Between a toy car's steering motor and its rack runs one reduction gear on a fixed 2 mm steel pin; 200,000 a year. The motor's pinion is PA6, module 0.5, 20°, 8 teeth shifted out by 0.35, and lies 9.05 mm from the pin. The PA6 rack has its pitch line 2.675 mm from the pin. Two supports hold the pin 8.7 mm apart. Counted from the motor-side support, the pinion reaches to 4.1 mm, the rack's body begins at 3.9 mm and its teeth fill 5 to 8.5 mm. The motor stalls at 4.2 mN m each time the steering is held over, and the rack should then get more than 4 N. The gear runs in light grease inside a closed case.

The centre distance leaves 28 teeth for the wheel, shifted in by 0.35 to suit the pinion. A 10-tooth pinion beside it drives the rack at 2.5 mm radius. Stalled, that gives 4.2 x 3.5 / 2.5 x 0.81 = 4.8 N on the rack, with 10% lost in each mesh.

The wheel is 3 mm wide and so ends before the rack's body begins. The small teeth are 5.2 mm long and cover all but the last 0.2 mm of the rack's. In all the gear is 8.2 mm long, which leaves 0.5 mm of float.

Acetal suits both PA6 partners and turns directly on the pin, in a 2.1 mm bore. Under the small teeth, 1 mm of wall remains. A 1.5 mm deep recess between hub and rim evens the wheel's thickness, so that it shrinks round. Both rows of teeth lie in one half of the mould, so no parting line crosses them.

CAD program (CadQuery, mm):

```python
"""Steering idler. z = 0 is the wheel's outer face, 0.1 mm off the motor-side support; z runs from there toward the other support."""

from math import acos, cos, degrees, pi, radians, sin, tan
import cadquery as cq


def polar(r, angle):
    return r * cos(radians(angle)), r * sin(radians(angle))


def turned(profile):
    """Revolves points (radius, z) about the z axis."""
    return cq.Workplane("XZ").polyline(profile).close().revolve(360, (0, 0, 0), (0, 1, 0))


MODULE = 0.5
PRESSURE_ANGLE = 20
SHIFT = 0.35
BACKLASH = 0.04
SMALL_TEETH = 10
STEER_TEETH = 28
PIN_D = 2
WHEEL_W = 3
SMALL_W = 5.2


def teeth(count, start, end):
    """A spur gear with a gap toward +x."""
    shift, pressure = (SHIFT if count <= SMALL_TEETH else -SHIFT), radians(PRESSURE_ANGLE)
    pitch = MODULE * count / 2
    base, root, tip = pitch * cos(pressure), pitch + MODULE * (shift - 1.15), pitch + MODULE * (shift + (0.8 if shift > 0 else 1))

    def half_angle(r):
        turn = acos(min(base / r, 1))
        return degrees((MODULE * (pi / 2 + 2 * shift * tan(pressure)) - BACKLASH) / (2 * pitch) + tan(pressure) - pressure - tan(turn) + turn)

    middle = (base + tip) / 2
    at_base, at_middle, at_tip = half_angle(base), half_angle(middle), half_angle(tip)

    wheel = cq.Workplane("XY", origin=(0, 0, start))
    for k in range(count):
        centre = 360 * (k + 0.5) / count
        foot = polar(root, centre - at_base)
        wheel = wheel.lineTo(*foot) if k else wheel.moveTo(*foot)
        wheel = (
            wheel.lineTo(*polar(base, centre - at_base))
            .threePointArc(polar(middle, centre - at_middle), polar(tip, centre - at_tip))
            .lineTo(*polar(tip, centre + at_tip))
            .threePointArc(polar(middle, centre + at_middle), polar(base, centre + at_base))
            .lineTo(*polar(root, centre + at_base))
        )
    return wheel.close().extrude(end - start)


def lighten(outer, hub, z):
    """Cores a wheel out from below, between hub and rim."""
    return turned([(hub, 0), (hub + 0.1, z), (outer - 0.1, z), (outer, 0)])


def bore(d, depth, lead):
    """A cored hole with a lead-in."""
    return turned([(0, 0), (d / 2 + lead, 0), (d / 2, lead), (d / 2, depth), (0, depth)])


count = STEER_TEETH

gear = (
    teeth(count, 0, WHEEL_W)
    .union(teeth(SMALL_TEETH, WHEEL_W, WHEEL_W + SMALL_W))
    .cut(lighten(MODULE * count / 2 - 2, 2.3, 1.5))
    .cut(bore(PIN_D + 0.1, WHEEL_W + SMALL_W, lead=0.2))
)

result = gear
```
